The canopy closes the top of a small folding quadcopter and holds the upper ends of its front arm hinges. 300,000 a year.

Datum: centreline, foot level, 28 mm behind the front arm hinges; y rearward, z up, mm.

- Lower shell: rim at z = 39.5 ahead of the front arms, 32.8 behind them.
- Its screw towers, for 1.4 mm screws from below, meet the canopy at (±18.8, -56.5) and (±18.4, -41.5), z = 37.5, and at (±8.2, 33), z = 35.5. Each takes the canopy's boss in a recess 3.45 across and 0.7 deep.
- Hinge trunnions: 6 diameter, at (±20.5, -28), up to z = 43.3. A rubber ring under each needs a face at z = 40.2. Two 0.7 mm leads leave each trunnion's top sideways, up to z = 46.
- A landing pushes each trunnion with 44 N, along a line 35° ahead of square to the body.
- The front arms fold back through 120° and stop against the canopy's skirt, the part that reaches down to 32.8.
- Detent spring of these arms: on the lower shell, its top at z = 39.0. Two posts must keep it down, at (±10, -37.3).
- Visor: 1.2 thick, 0.2 behind the edge of the nose, which is rounded to a radius of 52. It needs stops behind it at x = ±6, and a pocket for its gate at (20.5, -64.1), 2 across and 1.2 up from the rim.
- Power button: 9.2 diameter, at (0, -14), pressed on its switch's plunger. Its flange, 11.2 diameter, has its top at z = 46.5.
- Arrow-shaped light window: 24 x 7.4, centred at (0, 9), with a flange of 27 x 10 glued under the roof.
- Body: 54 wide at the hinges, 31 at the tail, from y = -70 to 41.
- Warm air must escape.

A thin, curved shell with many inner features, in this number, is a moulding. ABS at 1.1 mm keeps it light and takes self-tapping screws. All features point down, so the mould opens without slides. The flanks behind the head lean 2.5° for release, and the rim steps from 39.5 down to 32.8 with the lower shell.

Six bosses of 3.3 mm take the screws in 1.1 mm pilots, so no screw shows on top.

Each trunnion turns in a ring with a 1 mm wall, hung from the roof and ending at z = 40.2 against the rubber ring. The leads need a gap in that ring, 2.8 mm wide. I turn the gap square to the landing's line, so the 44 N always meets closed wall.

A round guide with 0.2 mm clearance a side keeps the button central. At 2.5 mm long it can't keep it upright; the switch's plunger does that. The guide ends at z = 46.8, 0.3 mm above the button's flange, so the switch is never held down. Three vents on each side cut through the shoulders of the roof, where the mould halves can shut on each other at a 3° lean.

The part in build123d (millimetres):

```python
"""Canopy."""

import math
from functools import cache
from build123d import *

WALL = 1.1
CORNER_R = WALL / 2
SHUT_OFF = 3  # the lean of an edge along which the mould's halves shut on each other
SEAM = 39.5  # rim ahead of the front arms
RIM = 32.8  # rim of the skirt, behind the front arms
NOSE, NOSE_R = -70, 52
CHANNEL, RIDGE = 9.7, 12.3  # half widths of the channel along the canopy
HEAD = [  # y, half width, channel floor, ridge above it, rise of the brow, and two heights that shape only the lower shell
    (-71, 19.7, 42.6, 1.6, 2.6, 37.7, 34.9),
    (-63, 22.6, 44.9, 1.4, 1.4, 34.9, 33.2),
    (-55, 24.7, 46.8, 1.3, 0.4, 32.8, 31.9),
    (-47, 26.0, 48.3, 1.2, -0.1, 31.4, 31.1),
    (-39, 26.7, 49.3, 1.2, -0.4, 30.8, 30.8),
    (-31, 27.0, 49.8, 1.2, -0.5, 30.8, 30.8),
    (-23, 27.0, 49.8, 1.2, -0.5, 30.8, 30.8),
    (-15, 26.8, 49.4, 1.2, -0.5, 30.8, 30.8),
    (-7, 26.5, 48.7, 1.2, -0.4, 30.8, 30.8),
    (1, 26.2, 47.9, 1.2, -0.3, 30.8, 30.8),
    (9, 25.9, 47.0, 1.2, -0.2, 30.8, 30.8),
    (17, 25.6, 46.1, 1.2, -0.2, 30.8, 30.8),
    (25, 25.3, 45.2, 1.2, -0.2, 30.8, 30.8),
    (33, 25.0, 44.2, 1.2, -0.2, 30.8, 30.8),
    (41, 24.7, 43.1, 1.2, -0.2, 30.8, 30.8),
]
WAIST = [(32, -80), (32, -28.7), (19.3, -14), (19.3, 2), (18.4, 18), (17.1, 33), (15.7, 41)]
FLANK_LEAN, TAIL_LEAN = 2.5, 20
BUTTON_Y = -14
BUTTON_D = 9.2
BUTTON_SEAT = 46.8
ARROW_Y, ARROW_Z, ARROW_TILT = 9, 47, -6.4
ARROW = [(0, -12), (3.7, -8), (2.2, -8), (2.2, 8), (3.7, 8), (0, 12)]
VENT_Y, VENT_X, VENT_LONG, VENT_DEEP = (-3, 6.5, 16), 14, 5.5, 1.6
EYE_Z = 40.2
VISOR_SET, VISOR_THICK, VISOR_RIB_X = 0.2, 1.2, 6
BRIDGE_BEAD_D = 6.6
VISOR_GATE_POCKET = (20.5, -64.1, 2, 1.2)  # x, y, diameter, and depth in each shell
PILOT = 1.1
BOSS_D = 3.3
CANOPY_SCREWS = [(18.8, -56.5, 37.5), (18.4, -41.5, 37.5), (8.2, 33, 35.5)]
HINGE_X = 20.5
FRONT_Y = -28
FRONT_Z = 30.3
SPLAY, FOLD = 30, 120
CRANK = 6.5
ARM_W = 10.5
NECK_TOP = 9
KNEE_OUT, KNEE_IN = 11, 16
ROOT_R = 5.2
TRUNNION_D = 6
HINGE_PLAY = 0.2
FRONT_GAP = 235
RING_GAP = 0.9
DETENT_LEG = 9.3
DETENT_Z = (3.9, 8.7)
DETENT_PEG_X = 9


def tan(degrees):
    return math.tan(math.radians(degrees))


def polar(r, degrees):
    return r * math.cos(math.radians(degrees)), r * math.sin(math.radians(degrees))


def both(half):
    """An outline from its half on +x."""
    return [*half, *((-p[0], *p[1:]) for p in reversed(half) if p[0])]


def pairs(places):
    return [(side * p[0], *p[1:]) for p in places for side in (1, -1)]


def oblong(x0, x1, y0, y1, r=0):
    return [(x1, y0, r), (x1, y1, r), (x0, y1, r), (x0, y0, r)]


def centred(w, h, r=0, x=0, y=0):
    return oblong(x - w / 2, x + w / 2, y - h / 2, y + h / 2, r)


def inset(points, by):
    """The anticlockwise outline moved inward; by is one distance, or one for the side that leaves each corner."""
    by = by if isinstance(by, list) else [by] * len(points)
    moved = []
    for k, p in enumerate(points):
        before, here, after = (Vector(q[0], q[1]) for q in (points[k - 1], p, points[(k + 1) % len(points)]))
        a, b = (here - before).normalized(), (after - here).normalized()
        turn = a.cross(b).Z
        corner = here + (b * by[k - 1] - a * by[k]) / turn
        r = max(p[2] - math.copysign(1, turn) * by[k], 0.15) if len(p) > 2 and p[2] else 0
        moved.append((corner.X, corner.Y, r))
    return moved


def outline(points, z=0):
    """A closed wire through corners (x, y) or (x, y, radius)."""
    corners = []
    for k, p in enumerate(points):
        before, here, after = (Vector(q[0], q[1], z) for q in (points[k - 1], p, points[(k + 1) % len(points)]))
        if len(p) < 3 or not p[2]:
            corners.append((here, None, here))
            continue
        a, b = (before - here).normalized(), (after - here).normalized()
        half = math.radians(a.get_angle(b)) / 2
        leg = p[2] / math.tan(half)
        corners.append((here + a * leg, here + (a + b).normalized() * (p[2] / math.sin(half) - p[2]), here + b * leg))
    edges = []
    for (start, middle, end), following in zip(corners, corners[1:] + corners[:1]):
        if middle is not None:
            edges.append(Edge.make_three_point_arc(start, middle, end))
        if (following[0] - end).length > 1e-6:
            edges.append(Edge.make_line(end, following[0]))
    return Wire(edges)


def prism(points, z0, z1, draft=0, at=None):
    """The outline drawn from z0 to z1, narrowing that way by its draft; it has its own size at z0, or at the height given."""
    if not draft:
        return Solid.extrude(Face(outline(points, z0)), (0, 0, z1 - z0))
    drafts = draft if isinstance(draft, list) else [draft] * len(points)
    way, at = math.copysign(1, z1 - z0), z0 if at is None else at
    return Solid.make_loft([outline(inset(points, [(z - at) * way * tan(d) for d in drafts]), z) for z in (z0, z1)], ruled=True)


def block(x0, x1, y0, y1, z0, z1, draft=0):
    """A box or rib; with draft it has these sizes at its free end z1."""
    return prism(oblong(*sorted((x0, x1)), *sorted((y0, y1))), z0, z1, draft, z1)


def post(x, y, z0, z1, d, draft=0.6):
    """A round boss or core pin that stands on z0 and is d across at its free end z1."""
    plane = Plane((x, y, z0), x_dir=(1, 0, 0), z_dir=(0, 0, z1 - z0))
    if not draft:
        return Solid.make_cylinder(d / 2, abs(z1 - z0), plane)
    return Solid.make_cone(d / 2 + abs(z1 - z0) * tan(draft), d / 2, abs(z1 - z0), plane)


def rod(start, end, d):
    way = Vector(end) - Vector(start)
    return Solid.make_cylinder(d / 2, way.length, Plane(start, z_dir=way))


def twins(*solids):
    """Each solid and its mirror image on the other flank."""
    return [s for solid in solids for s in (solid, solid.mirror(Plane.YZ))]


def one(shapes):
    """The solid that a boolean leaves."""
    solids = [s for shape in (shapes if isinstance(shapes, list) else [shapes]) for s in shape.solids()]
    return solids[0] if len(solids) == 1 else Compound(solids)


def sharp_edges(shape, hollow=True):
    """The inside corners of a piece or, with hollow=False, those that a room leaves in it."""
    sides = {}
    for face in shape.faces():
        for edge in face.edges():
            sides.setdefault(edge, []).append((face, edge))
    found = ShapeList()
    for (first, edge), (second, _) in (pair for pair in sides.values() if len(pair) == 2):
        a, b = first.normal_at(edge @ 0.5), second.normal_at(edge @ 0.5)
        if 45 < a.get_angle(b) < 120 and (a.cross(edge % 0.5).dot(b) > 0) == hollow:
            found.append(edge)
    return found


def rounded(room, where, r=CORNER_R):
    """The room with its corners rounded, as far as their middles lie where this says."""
    return one(room.fillet(r, sharp_edges(room, False).filter_by(lambda edge: where(edge @ 0.5))))


def pilot_hole(x, y, mouth, end, d=PILOT):
    """The hole for a self-tapping screw, with its lead-in."""
    lead = math.copysign(0.3, end - mouth)
    return [post(x, y, mouth, end, d - 0.05, 0.7), post(x, y, mouth, mouth + lead, d, 35)]


def tangent_point(point, side):
    """Where a line from the point touches the arm's round root."""
    x, y = point
    return polar(ROOT_R, math.degrees(math.atan2(y, x) + side * math.acos(ROOT_R / math.hypot(x, y))))


KNEES = (KNEE_OUT, CRANK + ARM_W / 2), (KNEE_IN, CRANK - ARM_W / 2)


def swing(hinge_y, way):
    """The room that an arm's neck sweeps on the +x flank, from its open stop to its folded one; way is +1 at the rear."""
    def edge(knee, side, heading):
        root = Vector(*tangent_point(knee, side))
        line = [root, root + (Vector(*knee) - root) * 1.6]
        return [(HINGE_X + q.X, hinge_y + way * q.Y) for q in (p.rotate(Axis.Z, heading) for p in line)]
    opened, folded = edge(KNEES[0], 1, SPLAY), edge(KNEES[1], -1, SPLAY - FOLD)
    return [*folded, (60, folded[1][1]), (60, opened[1][1]), *opened[::-1]][::way]


def head_rows(wall):
    """The rows of the head, moved inward by a wall."""
    rows = []
    for k, row in enumerate(HEAD):
        a, b = HEAD[max(k - 1, 0)], HEAD[min(k + 1, len(HEAD) - 1)]
        y, half, floor, step, brow, chin, cheek = row
        thick = [wall * math.hypot(1, (b[i] - a[i]) / (b[0] - a[0])) for i in range(7)]
        rows.append((y, half - thick[1], floor - thick[2], step, brow * (1 - 0.1 * wall), chin + thick[5], cheek + thick[6]))
    return rows


def brow_curves(row, wall, foot):
    """The canopy's section on +x, from the flank up over the ridge into the channel, as Bezier curves."""
    y, half, floor, step, brow, *_ = row
    ridge, top = RIDGE + 0.25 * wall, floor + step - 0.08 * wall
    flank = [(half, foot), (half - 0.3, SEAM + 0.66 * (top + brow - SEAM)), (ridge + 0.62 * (half - ridge), top + brow), (ridge, top)]
    return [flank, [(ridge, top), (CHANNEL + 0.25 * wall, floor)]]


def section(y, curves):
    """A closed section across the body from the curves of its +x half."""
    chain = [*curves, *([(-x, z) for x, z in reversed(c)] for c in reversed(curves))]
    edges = []
    for curve, following in zip(chain, chain[1:] + chain[:1]):
        points = [(x, y, z) for x, z in curve]
        edges.append(Edge.make_bezier(*points) if len(points) > 2 else Edge.make_line(*points))
        if curve[-1] != following[0]:
            edges.append(Edge.make_line(points[-1], (following[0][0], y, following[0][1])))
    return Wire(edges)


@cache
def canopy_body(wall=0.0):
    sections = []
    for row in head_rows(wall):
        skirt = [(row[1] + 0.3, RIM - 2 - wall), (row[1], SEAM - 0.3)]
        sections.append(section(row[0], [skirt, *brow_curves(row, wall, SEAM - 0.3)]))
    leans = [FLANK_LEAN] * (len(WAIST) - 1)
    plan = prism(inset(both(WAIST), wall), RIM - 5, 60, [*leans, TAIL_LEAN, *leans, FLANK_LEAN], RIM)
    return one(Solid.make_loft(sections) & plan)


def nose_round(back=0.0):
    return post(0, NOSE + NOSE_R, 25, 55, 2 * (NOSE_R - back), 0)


def before_nose():
    return one(block(-40, 40, -85, -55, 26, 54) - nose_round())


def socket_face(arm_z):
    return arm_z + NECK_TOP + RING_GAP


def socket_ring(x, y, root, face, gap):
    """The socket of an arm's trunnion, and its bore with the gap through which the wires leave."""
    bore = [post(x, y, face, root, TRUNNION_D + 2 * HINGE_PLAY - 0.2), post(x, y, face, face + 0.3, TRUNNION_D + 0.25, 25),
            prism(centred(5, 2.8, 0, 2.5), face - 0.1, root, 1).moved(Pos(x, y) * Rot(0, 0, gap if x > 0 else 180 - gap))]
    return one(post(x, y, root, face, TRUNNION_D + 2.4).cut(*bore))


def bridge_bead(z0, z1):
    """The rim of the nose swells round the visor's middle."""
    return one(rod((0, NOSE - 1, EYE_Z - 0.1), (0, NOSE + 3, EYE_Z - 0.1), BRIDGE_BEAD_D) & block(-5, 5, NOSE - 2, NOSE + 4, z0, z1))


def canopy_height(y):
    a, b = next((a, b) for a, b in zip(HEAD, HEAD[1:]) if a[0] <= y <= b[0])
    return a[2] + (b[2] - a[2]) * (y - a[0]) / (b[0] - a[0])


def canopy_vents():
    return twins(*(block(VENT_X, 22, y - VENT_LONG / 2, y + VENT_LONG / 2, 55, canopy_height(y) - VENT_DEEP, SHUT_OFF) for y in VENT_Y))


ARROW_PLANE = Location((0, ARROW_Y, ARROW_Z), (ARROW_TILT, 0, 0))


def before_skirt():
    *_, stop, root = swing(FRONT_Y, -1)
    return prism(both([(70, -110), (70, stop[1]), stop, root]), RIM - 1, SEAM, SHUT_OFF, SEAM - 2)


def visor_gate_pocket(way):
    """The gate on the visor's tip lies in a pocket inside the nose, half above (+1) and half below the seam.."""
    x, y, d, deep = VISOR_GATE_POCKET
    return post(x, y, SEAM - way * 0.2, SEAM + way * deep, d, SHUT_OFF)


core = canopy_body(WALL / 2)
with BuildPart() as canopy:
    add(canopy_body())
    add(bridge_bead(SEAM + 2, 50))
    add(rounded(canopy_body(WALL), lambda p: p.Y > FRONT_Y and p.Z > RIM + 2), mode=Mode.SUBTRACT)
    # The skirt runs from the shoulders back; its front ends stop the folded arms.
    add(block(-40, 40, -85, 60, 20, RIM), mode=Mode.SUBTRACT)
    add(before_skirt(), mode=Mode.SUBTRACT)
    add(before_nose(), mode=Mode.SUBTRACT)
    # Screw bosses, hinge sockets, posts over the detent spring, the button's guide, the visor's stops and the light window's seat
    inside = [post(x, y, 53, face, BOSS_D, 1.2) for x, y, face in pairs(CANOPY_SCREWS)]
    inside += [socket_ring(x, y, 53, socket_face(FRONT_Z), FRONT_GAP) for x, y in pairs([(HINGE_X, FRONT_Y)])]
    inside += [post(x, y, 53, FRONT_Z + DETENT_Z[1] + 0.1, 2.4, 1.2) for x, y in pairs([(DETENT_PEG_X + 1, FRONT_Y - DETENT_LEG)])]
    inside += [post(0, BUTTON_Y, 53, BUTTON_SEAT, BUTTON_D + 2.4)]
    inside += [one(rib & nose_round(VISOR_SET + VISOR_THICK + 0.05)) for rib in twins(block(VISOR_RIB_X - 0.5, VISOR_RIB_X + 0.5, NOSE, NOSE + 4.5, 50, SEAM + 0.8, 0.5))]
    inside += [prism(centred(11, 28, 2), 1, -WALL - 0.3).moved(ARROW_PLANE)]
    add([one(feature & core) for feature in inside])
    add([hole for x, y, face in pairs(CANOPY_SCREWS) for hole in pilot_hole(x, y, face, face + 5.5)], mode=Mode.SUBTRACT)
    add([post(0, BUTTON_Y, 44, 53, BUTTON_D + 0.4, 0), post(0, BUTTON_Y, BUTTON_SEAT, BUTTON_SEAT + 0.4, BUTTON_D + 0.4, 40)], mode=Mode.SUBTRACT)
    with BuildSketch(Plane.XY.offset(42)):
        with Locations((0, ARROW_Y)):
            add(Face(outline(inset(both(ARROW), -0.08))))
    extrude(amount=10, mode=Mode.SUBTRACT)
    add(canopy_vents(), mode=Mode.SUBTRACT)
    add(visor_gate_pocket(1), mode=Mode.SUBTRACT)

result = canopy.part
```
